A servo motor's rear section covers the brake, carries the resolver and takes two cable sockets. Datum: its front face and the axis, with the sockets on top.

- Both ends: neighbours with 113.9 mm spigots, 6 mm long, with O-rings. Length 55.5 mm.
- Brake: 84 mm across, reaching 30.3 mm in from the front.
- Resolver: 37 mm body; its 54 mm flange rests at 44 mm on three M3 screws on a 46 mm circle.
- Sockets: centres at 32 mm, 17 mm either side of the middle, on a flat 62.5 mm above the axis; 16 mm openings, M3 screws on a 19.8 mm square.
- In front, four M5 rods with nuts on a 128 mm circle at 45 degrees stand 7.5 mm proud.
- The rear cover comes off while this part stays fastened. Its four M4 screws lie on the 128 mm circle at 45 degrees.
- The front neighbour has four M4 threads for this part on the same circle, at 56 degrees and every 90 from there (anticlockwise from the right, seen from the rear).
- A 3 mm dowel at each end, 62 mm from the axis at 20 degrees, clocks the neighbours: the front one's stands 5 mm proud, the rear one is pressed in here.
- Leads pass from front to rear near the top; an earth screw is needed inside.
- Four lead connectors lie behind the brake, two on either side, in pairs 10.7 mm (left, seen from the rear) and 11.7 mm wide. A 2.5 x 1 mm cable tie holds each pair down.
- Room: 140 mm square. The motor's four M10 mounting bolts, on a 165 mm circle at 45 degrees, go in from behind, past this part's corners. Oil mist; 400 a year.

Two rooms with a wall between them suit a sand casting parted at that wall, since each room then draws towards its own end with 2 degrees of draft. At 400 a year a die-casting tool isn't worth its price. A356 casts well, and the fits, faces and holes are machined afterwards.

The 5 mm web stands 34 mm from the front, 3.7 mm behind the brake. A 55 mm boss raises the resolver's seat to 44 mm, and three low ribs run out from it. A window above lets the leads through, and a smaller boss takes the M4 earth screw.

The inside is round but has a flat roof, which leaves about 10 mm of metal under the sockets. Their M3 holes stay blind, so no oil gets in. The housing's own M4 screws sit at 56 degrees and the cover's at 45 degrees, so each set works alone. Pockets 8.5 mm deep clear the nuts.

CAD program (build123d, mm):

```python
"""Rear housing.

z = 0 is its front face and z runs to the rear; y points up to the sockets.
SHIELD_Z, REAR_Z and SOCKET_Z are measured from the motor's mounting face, 133.5 in front of that.
"""

import math
from build123d import *

BODY_FLATS, BODY_D = 125, 141  # the corners are arcs about the axis, which clear the mounting bolts
FLANGE_T = 11
HOUSING_L = 112.5
SHIELD_T = 10
REAR_L = 55.5
SHIELD_Z = FLANGE_T + HOUSING_L
REAR_Z = SHIELD_Z + SHIELD_T
SEAM, LEAD_IN = 0.4, 0.6  # chamfers at the seams, and on bores and spigots
SEAT_D = 114
SEAT_DEPTH = 6.5
CORNER_PCD, REAR_SCREW_ANGLE = 128, 56  # tie rods, and the M4 screws of rear housing and cover
NUT_ROOM = 10.8
NUT_POCKET = 8.5
REAR_SCREW_SINK = 13
COVER_THREAD = 11
DOWEL_R = 62
DOWEL_ANGLE = 20
DOWEL_SEAT = 2.98
DOWEL_IN = 6
DOWEL_HOLE = 3.2
DRAFT, CAST_R, ROOT_R = 2, 3, 2  # as-cast faces
PITCH = {2.5: 0.45, 3: 0.5, 4: 0.7, 5: 0.8, 6: 1}
CLEAR = {2.5: 2.9, 3: 3.4, 4: 4.5, 5: 5.5}
HEAD_ROOM = 8  # counterbore for an M4 head
RIB_T = 5
LEAD_Y = 43.8
ROOM_D, ROOM_TOP, WEB_AT, WEB_T, WINDOW_FROM = 109, 52, 34, 5, 35
BOSS_D, BOSS_TOP, WEB_RIB_H, WEB_RIB_ANGLES = 55, 44, 3.5, (210, 270, 330)
EARTH_R = 43
EARTH_ANGLE = WEB_RIB_ANGLES[0]
EARTH_BOSS_D = 12
RESOLVER_D = 37
RESOLVER_PCD = 46
CONNECTORS = {"Phase": (-1, 3, 2), "Brake": (-1, 3, 1), "Resolver": (1, 2.5, 3), "Thermal": (1, 2.5, 1)}  # side, pitch, columns of two contacts
CONNECTOR_ANGLE = 30
CONNECTOR_R = 33
CONNECTOR_RIM = 0.85
STRAP_T = 1
STRAP_HOLE = 3.3
STRAP_AT = -8
SOCKET_Z, SOCKET_X, SOCKET_SCREWS, SOCKET_HOLE, SOCKET_THREAD = 165.5, 17, 19.8, 16, 6


def polar(r, angle):
    return r * math.cos(math.radians(angle)), r * math.sin(math.radians(angle))


def circle_of(pcd, count, start=0):
    return [polar(pcd / 2, start + k * 360 / count) for k in range(count)]


TIES = COVER_SCREWS = circle_of(CORNER_PCD, 4, 45)
REAR_SCREWS = circle_of(CORNER_PCD, 4, REAR_SCREW_ANGLE)
DOWEL = polar(DOWEL_R, DOWEL_ANGLE)
RESOLVER_SCREWS = circle_of(RESOLVER_PCD, 3, 30)
EARTH = polar(EARTH_R, EARTH_ANGLE)
SOCKET_CORNERS = [(a * SOCKET_SCREWS / 2, b * SOCKET_SCREWS / 2) for a in (-1, 1) for b in (-1, 1)]


def on_web(side, out, along):
    """A spot by the connectors of one side: out from the axis, and along them toward the window."""
    (x, y), (dx, dy) = polar(out, CONNECTOR_ANGLE), polar(along, CONNECTOR_ANGLE + 90)
    return side * (x + dx), y + dy


def connector_size(name):
    _, pitch, columns = CONNECTORS[name]
    return columns * pitch + CONNECTOR_RIM, 2 * pitch + CONNECTOR_RIM


BUNDLES = {side: [name for name, (on, *_) in CONNECTORS.items() if on == side] for side in (-1, 1)}
BUNDLE_W = {side: sum(connector_size(name)[0] for name in names) for side, names in BUNDLES.items()}
STRAP_HOLES = [on_web(side, CONNECTOR_R + out, STRAP_AT) for side in BUNDLES for out in (-STRAP_T / 2, BUNDLE_W[side] + STRAP_T / 2)]


def chamfered(profile):
    """The profile's points, with each corner that names a chamfer cut off."""
    points = []
    for k, (d, z, *size) in enumerate(profile):
        if not size:
            points.append((d, z))
            continue
        for other in (profile[k - 1], profile[(k + 1) % len(profile)]):
            share = size[0] / math.hypot((other[0] - d) / 2, other[1] - z)
            points.append((d + (other[0] - d) * share, z + (other[1] - z) * share))
    return points


def half_section(profile):
    """The face that, revolved about z, gives the profile."""
    return Face(Wire.make_polygon([(d / 2, 0, z) for d, z in chamfered(profile)]))


def body_outline(flats=BODY_FLATS, d=BODY_D, z=0):
    with BuildSketch(Plane.XY.offset(z)) as outline:
        Rectangle(flats, flats)
        Circle(d / 2, mode=Mode.INTERSECT)
    return outline.sketch


def drill_depth(m, thread):
    """Depth of the tap drill's full diameter under a blind thread."""
    return thread + 1.5 * PITCH[m] + 0.1


def tapped(m, thread):
    """A blind tapped hole at each of the current locations."""
    CounterBoreHole((m - PITCH[m]) / 2, m / 2, thread, drill_depth(m, thread))


def on_face(z, spots, facing=1):
    """Places for holes in a face at z that looks to the rear (1) or to the front (-1)."""
    return Locations(*[Plane((x, y, z), z_dir=(0, 0, facing)).location for x, y in spots])


def bore_section(bore, length):
    """What a through bore takes out of a piece that runs from z = 0 to length, with its mouths' chamfers."""
    return half_section([(0, -1), (BODY_FLATS - 3, -1), (BODY_FLATS - 3, 0), *bore, (BODY_FLATS - 3, length), (BODY_FLATS - 3, length + 1), (0, length + 1)])


def room_outline(z):
    """The rear housing's inside: round, with a thicker roof for the sockets' screws."""
    with BuildSketch(Plane.XY.offset(z)) as outline:
        Circle(ROOM_D / 2)
        with Locations((0, ROOM_TOP)):
            Rectangle(ROOM_D, ROOM_D, align=(Align.CENTER, Align.MIN), mode=Mode.SUBTRACT)
        fillet(outline.vertices().group_by(Axis.Y)[-1], 20)
    return outline.sketch


def rooted_section(top, height):
    """Half the section of a rib or boss that stands on z = 0, with its draft and its root radius."""
    root = top + 0.2 * height
    with BuildSketch(Plane.XZ) as section:
        Polygon((0, -1), (root + CAST_R, -1), (root + CAST_R, 0), (root, 0), (top, height), (0, height), align=None)
        fillet(section.vertices().sort_by_distance((root, 0, 0))[0], ROOT_R)
    return section.sketch


def web_rib():
    with BuildPart() as rib:
        extrude(rooted_section(RIB_T / 2 - 0.5, WEB_RIB_H), ROOM_D, dir=(0, 1, 0))
        mirror(about=Plane.YZ)
    return rib.part


def web_boss(d):
    with BuildPart() as boss:
        revolve(rooted_section(d / 2, BOSS_TOP - WEB_AT - WEB_T), Axis.Z)
    return boss.part


def rear_rooms():
    """What the sand takes from the rear housing: the brake's room, the resolver's room and the window between them."""
    floor, over = WEB_AT + WEB_T, 5
    with BuildPart() as front:
        extrude(room_outline(WEB_AT), WEB_AT + over, dir=(0, 0, -1), taper=-DRAFT)
        fillet(front.edges().group_by(Axis.Z)[-1], CAST_R)
    with BuildPart() as rooms:
        extrude(room_outline(floor), REAR_L + over - floor, taper=-DRAFT)
        fillet(rooms.edges().group_by(Axis.Z)[0], CAST_R)
        with Locations((0, 0, floor)):
            for angle in WEB_RIB_ANGLES:
                add(web_rib(), rotation=(0, 0, angle - 90), mode=Mode.SUBTRACT)
            for spot, d in (((0, 0), BOSS_D), (EARTH, EARTH_BOSS_D)):
                with Locations(spot):
                    add(web_boss(d), mode=Mode.SUBTRACT)
        with BuildSketch(Plane.XY.offset(WEB_AT - CAST_R - 1)) as window:
            Circle(ROOM_D / 2 - 1)
            with Locations((0, WINDOW_FROM)):
                Rectangle(ROOM_D, ROOM_TOP - 1 - WINDOW_FROM, align=(Align.CENTER, Align.MIN), mode=Mode.INTERSECT)
            fillet(window.vertices(), CAST_R + 1)
        extrude(amount=WEB_T + 2 * CAST_R + 2, taper=-DRAFT)
        add(front.part)
    return rooms.part


def socket_pad(x):
    """The plane on top of the rear housing where a socket stands, in that piece's coordinates."""
    return Plane((x, BODY_FLATS / 2, SOCKET_Z - REAR_Z), x_dir=(0, 0, 1), z_dir=(0, 1, 0))


with BuildPart() as housing:
    extrude(body_outline(), REAR_L)
    chamfer(housing.edges().filter_by(Plane.XY), SEAM)
    add(rear_rooms(), mode=Mode.SUBTRACT)
    revolve(bore_section([(SEAT_D, 0, LEAD_IN), (SEAT_D, SEAT_DEPTH), (RESOLVER_D, SEAT_DEPTH), (RESOLVER_D, REAR_L - SEAT_DEPTH), (SEAT_D, REAR_L - SEAT_DEPTH), (SEAT_D, REAR_L, LEAD_IN)], REAR_L), Axis.Z, mode=Mode.SUBTRACT)
    with Locations((0, 0, BOSS_TOP)):
        CounterSinkHole(RESOLVER_D / 2, RESOLVER_D / 2 + LEAD_IN, 1, 90)
    with on_face(REAR_L, REAR_SCREWS):
        CounterBoreHole(CLEAR[4] / 2, HEAD_ROOM / 2, REAR_SCREW_SINK)
    with on_face(REAR_L, COVER_SCREWS):
        tapped(4, COVER_THREAD)
    with on_face(REAR_L, [DOWEL]):
        Hole(DOWEL_SEAT / 2, DOWEL_IN + 1)
    with on_face(0, [DOWEL], -1):
        Hole(DOWEL_HOLE / 2, DOWEL_IN)
    with on_face(0, TIES, -1):
        Hole(NUT_ROOM / 2, NUT_POCKET)
    with on_face(BOSS_TOP, RESOLVER_SCREWS):
        Hole(3 / 2, BOSS_TOP - WEB_AT)
    with on_face(BOSS_TOP, [EARTH]):
        Hole(4 / 2, BOSS_TOP - WEB_AT)
    with on_face(WEB_AT + WEB_T, STRAP_HOLES):
        Hole(STRAP_HOLE / 2, WEB_T)
    with Locations(socket_pad(-SOCKET_X), socket_pad(SOCKET_X)):
        CounterSinkHole(SOCKET_HOLE / 2, SOCKET_HOLE / 2 + SEAM, BODY_FLATS / 2 - LEAD_Y, 90)
        with Locations(*SOCKET_CORNERS):
            tapped(3, SOCKET_THREAD)

result = housing.part
```
